This cover closes the front and sides of a delivery robot's round base, and holds its range sensors.

Datum: the base's vertical axis and the floor; angles count from the front.

- It stands on a plate 25 mm above the floor and ends at 207 mm. Its outside radius is 305 mm.
- A door fills the rear, from 120 degrees on each side.
- A band of 301.8 mm outside radius laps inside its upper 12 mm.
- Five screws come up through the plate into ABS lugs bonded inside its foot, at 0, ±65 and ±112 degrees. The door is screwed to two ABS tabs bonded inside each end, below the band.
- Five sensor pairs at 0, ±27 and ±54 degrees, 118 mm high. Each pair needs two 20 mm holes, 27 mm apart.
- For service, with the door off, it must come away forward past the band.
- It meets chair legs, shoes and wet cloths.
- 300 a year.

The outside is a plain cylinder, so no forming tool is needed. I cut ABS sheet flat by laser, with the ten sensor holes in it, and roll it hot round a drum. Then it is painted.

The band sets the thickness: 305 − 301.8 leaves 3.2 mm, and 3 mm sheet keeps 0.2 mm of gap. The skirt is 182 mm high and spans 240 degrees.

Coming off forward is the real test. The ends stand 523 mm apart on the inside, and the band is 604 mm wide, so the skirt has to spring open by about 80 mm. That flattens its radius from roughly 304 to 326 mm. In a 3 mm wall the strain is 1.5 × (1/304 − 1/326), or 0.03 percent on average, which ABS takes every time. A stiffening rib or a return flange would work against this, so the wall stays plain.

CAD program (CadQuery, mm):

```python
"""Skirt, drawn about the base's axis; z = 0 is the plate's top, 25 above the floor. With the door and its own five screws off, it springs open by 80 and comes off forward, which lays bare the motor driver behind it and, from below, the laser scanner behind the band."""

import math
import cadquery as cq

SHEET = 3  # ABS and acrylic sheet
BASE_R = 305
SKIRT_Z = 25
BAND_LOW = 207
DOOR_ANGLE = 120  # the skirt's rear third is a service door
SONAR_HOLE = 20
SKIRT_SONAR_Z, SKIRT_SONAR_PITCH, SKIRT_SONAR_ANGLES = 118, 27, [27 * k for k in range(-2, 3)]


def ring_sector(r, t, z, height, start, span):
    """Part of an upright ring of outer radius r; angles count from the front."""
    return (
        cq.Workplane("YZ")
        .moveTo(t / 2 - r, z + height / 2)
        .rect(t, height)
        .revolve(span, (0, 0, 0), (0, 1, 0))
        .rotate((0, 0, 0), (0, 0, 1), start)
    )


SIDES = (1, -1)  # the robot's left, then its right

half = math.degrees(SKIRT_SONAR_PITCH / 2 / BASE_R)
skirt = ring_sector(BASE_R, SHEET, 0, BAND_LOW - SKIRT_Z, -DOOR_ANGLE, 2 * DOOR_ANGLE)
sonar_hole = (
    cq.Workplane("XZ", origin=(0, -BASE_R, SKIRT_SONAR_Z - SKIRT_Z))
    .circle(SONAR_HOLE / 2)
    .extrude(2 * SHEET, both=True)
)
for a in SKIRT_SONAR_ANGLES:
    for way in SIDES:
        skirt = skirt.cut(sonar_hole.rotate((0, 0, 0), (0, 0, 1), a + way * half))

result = skirt
```
